Made 500,000 times a year, this lower jaw of a toy pterodactyl snaps at things and must neither pinch nor prick. In the head's frame (x toward the beak from the neck's axis, z up from the tail tip) it turns in 3.2 mm bearings at x 18.5, z 110.5, which close round it from two sides, on a neck 13.6 mm wide there; its lip meets the upper beak at about z 110 to 112.5 as far as x 70. Behind the pivot a rod with its flat top at z 103.8 rises about 3.2 mm and should open the jaw by 25 degrees or more, against a spring of 4 mm outer diameter that pushes forward and 35 degrees down with 0.6 to 1.4 N; pulled by hand, the jaw may open 36 degrees.

The short rise of the rod sets the tail. At 7.3 mm from the pivot and 40 degrees below the horizontal, its ball climbs 7.3 × (sin 40° − sin 13°) = 3.05 mm in 27 degrees, just within the rod's rise. The ball is 4 mm across, so it slides on the rod's flat top and also centres the spring's end.

The spring alone shuts the jaw. Its torque peaks near 25 degrees of opening, where 1.2 N on an arm of 6 mm gives 7.2 N mm, or about 0.2 N at the nearest teeth, too little to pinch, and a jaw that is forced open just compresses it.

Jaw, tail and a 3 mm axle are one ABS moulding. The bearings close from two sides, so the axle can run unbroken between the jaw's cheeks, which stand 14 mm apart and clear the neck by 0.2 mm a side.

The beak is a trough with a floor about 1.5 mm thick. Five teeth a side stand less than 1 mm proud, with ball tips 1.1 mm across, so that they do not prick.

The model, in build123d:

```python
"""Jaw."""

import math
from functools import cache
from build123d import *

DRAFT = 1.2
LIP = ((22.5, 110.5), (26, 109.8), (29.5, 109.9), (33, 111), (36, 111.5), (40, 111.3), (44, 110.8), (50, 111.5), (55, 112), (61, 112.5), (67, 112.3), (74, 111.3))
JAW_TOOTH_R = 0.56
JAW_AT = (18.5, 110.5)
JAW_AXLE_D = 3
RAMUS_Y = 7
RAMUS_R = 2.9
JAW = [  # x, underside, widest line, half width, fullness; underside and half width of the hollow
    (14, 100.5, 110.5, 8.9, 5, 101.5, 6.6), (20, 99, 110.5, 9.3, 5, 100.5, 6.6), (27, 98.8, 108.8, 9, 4, 100.4, 6.6), (33, 99.4, 108.3, 8.2, 3, 101, 6.4), (37, 101, 108.8, 7.3, 2.6, 102.7, 5.7),
    (43, 103.8, 109.3, 6.1, 2.3, 105.3, 4.6), (50, 105.5, 110, 4.8, 2.2, 106.9, 3.5), (60, 107, 110.6, 3.7, 2.2, 108.4, 2.5), (65, 108.3, 111, 2.9, 2.2, 109.7, 1.8), (67.3, 109.4, 111.2, 2.1, 2.2, 110.8, 1)]
RAMUS = ((15.6, 110.5), (16, 106), (18.6, 102.2), (23, 100), (28, 98))
JAW_TEETH = [(49, 3.87), (52, 3.6), (55, 3.3), (58, 3), (61, 2.7)]
TAIL_R, TAIL_DROP, TAIL_D, TAIL_BALL_D = 7.3, 40, 2.7, 4
X, Y, Z = Vector(1, 0, 0), Vector(0, 1, 0), Vector(0, 0, 1)
SIDES = (-1, 1)


def turned(angle, radius=1.0):
    return radius * math.cos(math.radians(angle)), radius * math.sin(math.radians(angle))


def between(rows, steps, k, t):
    """The row at t (0 to 1) from row k to the next, on curves that pass through the rows and never overshoot them."""
    def rate(i):
        i = min(max(i, 0), len(steps) - 1)
        return [(b - a) / steps[i] for a, b in zip(rows[i], rows[i + 1])]

    def slope(i):
        return [2 * p * q / (p + q) if p * q > 0 else 0 for p, q in zip(rate(i - 1), rate(i))]

    return tuple((1 + 2 * t) * (1 - t) ** 2 * a + t * t * (3 - 2 * t) * b + steps[k] * t * (1 - t) * ((1 - t) * p - t * q)
                 for a, b, p, q in zip(rows[k], rows[k + 1], slope(k), slope(k + 1)))


def flow(rows, pitch, placed):
    """More rows, about pitch apart as measured on the first columns."""
    steps = [math.dist(a[:placed], b[:placed]) for a, b in zip(rows, rows[1:])]
    counts = [max(round(step / pitch), 1) for step in steps]
    return [between(rows, steps, k, i / n) for k, n in enumerate(counts) for i in range(n)] + [tuple(rows[-1])]


def row_at(rows, x):
    steps = [b[0] - a[0] for a, b in zip(rows, rows[1:])]
    k = max([0, *(i for i in range(len(steps)) if rows[i][0] <= x)])
    return between(rows, steps, k, (x - rows[k][0]) / steps[k])


def oval(centre, a, b, b_other=None, full=2, full_other=None, count=16, flute=0):
    """A ring of points: half axes a and b (b_other on the far side of a). Fullness 2 is an ellipse, 4 nearly square."""
    points = []
    for k in range(count):
        c, s = turned(67.5 + 360 * k / count)
        n, side = (full, b) if s >= 0 or b_other is None else (full_other or full, -b_other)
        r = (abs(c) ** n + abs(s) ** n) ** (-1 / n)
        points.append(centre + a * r * c + side * r * s * (1 - flute * (k % 3 == 1)))
    return points


def middle(ring):
    return sum(ring, Vector()) / len(ring)


def graded(rings):
    """More rings wherever a step is much longer than the next: a loft through uneven steps bulges."""
    rows = [tuple(c for p in ring for c in p) for ring in rings]
    while True:
        steps = [math.dist(a, b) for a, b in zip(rows, rows[1:])]
        long = [k for k, step in enumerate(steps) if step > 2.2 * min(steps[max(k - 1, 0):k + 2])]
        if not long:
            return [[Vector(row[i:i + 3]) for i in range(0, len(row), 3)] for row in rows]
        rows = [new for k, row in enumerate(rows) for new in ([row, between(rows, steps, k, 0.5)] if k in long else [row])]


def heading(ring, k):
    return (ring[k + 1] - ring[k - 1]) * (2 / 3) - (ring[k + 2] - ring[k - 2]) / 12


def hoop(ring):
    """A closed curve through the ring. Its ends meet a hair off tangent, which keeps a loft from twisting in a bend."""
    hair = (ring[0] - middle(ring)) / 2000
    return Wire(Edge.make_spline([*ring, ring[0]], [heading(ring, 0) - hair, heading(ring, 0) + hair], parameters=list(range(len(ring) + 1)), scale=False))


def halved_hoop(ring):
    """The same in two halves, for straight bodies."""
    half = len(ring) // 2
    return Wire([Edge.make_spline(points, [heading(ring, k), heading(ring, half - k)], parameters=list(range(half + 1)), scale=False)
                 for k, points in ((0, ring[:half + 1]), (half, [*ring[half:], ring[0]]))])


def skin(rings, start=0, end=0, lift=None, curve=hoop):
    """A solid lofted through rings. start, end: depth of a dome that closes it. lift: y to add at each point."""
    def dome(ring, before, depth):
        centre, normal = middle(ring), (ring[0] - ring[len(ring) // 2]).cross(ring[len(ring) // 4] - ring[-len(ring) // 4]).normalized()
        way = normal if normal.dot(centre - middle(before)) > 0 else -normal
        wide, wider = (sum((p - middle(r)).length for p in r) for r in (ring, before))
        narrowing = min(max((wider / wide - 1) * depth / (centre - middle(before)).length, 0), 0.5)
        return [[centre + (p - centre) * c * (1 - narrowing * s) + way * depth * s for p in ring] for c, s in map(turned, (18, 34, 48, 60, 70, 78))] if depth else []

    def lifted(ring, flat):
        c = middle(ring)
        if flat:
            slope = Vector(lift(c + X * 0.5) - lift(c - X * 0.5), 0, lift(c + Z * 0.5) - lift(c - Z * 0.5))
        return [p + Y * (lift(c) + slope.dot(p - c) if flat else lift(p)) for p in ring]

    rings = graded([*dome(rings[0], rings[1], start)[::-1], *rings, *dome(rings[-1], rings[-2], end)])
    if lift:
        rings = [lifted(ring, k in (0, len(rings) - 1)) for k, ring in enumerate(rings)]
    return Solid.make_loft([curve(ring) for ring in rings])


def outline(*runs):
    """A face in x and z, bounded by smooth runs of points; straight lines join one run to the next."""
    runs, edges = [[Vector(x, 0, z) for x, z in run] for run in runs], []
    for run, following in zip(runs, runs[1:] + runs[:1]):
        if len(run) > 1:
            edges.append(Edge.make_spline(run) if len(run) > 2 else Edge.make_line(*run))
        if (run[-1] - following[0]).length > 1e-6:
            edges.append(Edge.make_line(run[-1], following[0]))
    return Face(Wire(edges))


def through(face, y0, y1):
    return Solid.extrude(Pos(0, y0, 0) * face, Y * (y1 - y0))


def post(at, way, d, length, draft=0):
    """A round post of diameter d at its tip "at", running along way, and growing by the draft."""
    plane = Plane(at, z_dir=way)
    return Solid.make_cone(d / 2, d / 2 + length * math.tan(math.radians(draft)), length, plane) if draft else Solid.make_cylinder(d / 2, length, plane)


def tooth(tip, way, radius, length, draft):
    """A cone with a ball for its tip, running from the tip along way."""
    c, s = turned(draft, radius)
    with BuildPart() as part:
        with BuildSketch(Plane.XZ):
            with BuildLine():
                RadiusArc((0, 0), (c, radius - s), -radius)
                Polyline((c, radius - s), (c + (length - radius + s) * s / c, length), (0, length), (0, 0))
            make_face()
        revolve(axis=Axis.Z)
    return Plane(tip, z_dir=way) * part.part


JAW_AXIS = Axis((JAW_AT[0], 0, JAW_AT[1]), Y)


def tail_ball(opening):
    x, z = turned(180 + TAIL_DROP - opening, TAIL_R)
    return Vector(JAW_AT[0] + x, 0, JAW_AT[1] + z)


def ramus_profile(grow=0):
    """Rear and top of the jaw, from its underside round the pivot to the lip."""
    top = [(JAW_AT[0] + x, JAW_AT[1] + z) for x, z in (turned(a, RAMUS_R + grow) for a in (150, 120, 90, 60))]
    return [*((x - grow, z) for x, z in RAMUS[::-1]), *top, (22.3 + grow, 111.2 + grow), (25 + grow, 109.6 + grow)]


def jaw_hollow(wall=1.0):
    """The trough of the jaw; wall is the share of its wall that is left."""
    rows = [(x, low + (floor - low) * wall, w + (inner - w) * wall, n) for x, low, _, w, n, floor, inner in flow(JAW, 3, 2)]
    return skin([oval(Vector(x - 1, 0, 114), Y * w, Z * 5, Z * (low - 114), 2, n + 0.6) for x, low, w, n in rows], end=1)


def jaw_notch():
    """The throat passes between the jaw's two sides."""
    with BuildPart() as part:
        with BuildSketch(Plane.XY.offset(JAW_AT[1])) as sketch:
            with Locations((11, 0)):
                SlotOverall(44, 2 * RAMUS_Y)
        extrude(amount=-16, taper=-DRAFT)
        extrude(sketch.sketch, 5)
    return part.part


@cache
def make_jaw():
    ball, hollows = tail_ball(0), [jaw_hollow(), jaw_notch()]
    with BuildPart() as part:
        add(skin([oval(Vector(x, 0, mid), Y * w, Z * (mid - low), Z * (low - mid), 2.4, n) for x, low, mid, w, n, *_ in flow(JAW, 3, 2)], end=1.7, curve=halved_hoop))
        lip = [(x, z - 0.25) for x, z in LIP[2:]]
        add(through(outline(ramus_profile(), [ramus_profile()[-1], *lip], [(74, 95), (30, 95)]), -12, 12), mode=Mode.INTERSECT)
        add(hollows, mode=Mode.SUBTRACT)
        add([tooth((x, s * y, row_at(LIP, x)[1] + 0.6), -Z, JAW_TOOTH_R, 1.1, 4) for x, y in JAW_TEETH for s in SIDES])
        # Axle, and the tail that rod and spring bear on
        add(post(JAW_AXIS.position - Y * (RAMUS_Y + 0.6), Y, JAW_AXLE_D, 2 * RAMUS_Y + 1.2))
        add(post(JAW_AXIS.position, ball - JAW_AXIS.position, TAIL_D, TAIL_R))
        with Locations(Plane(ball, z_dir=ball - JAW_AXIS.position)):
            Sphere(TAIL_BALL_D / 2)
    return part.part


result = make_jaw()
```
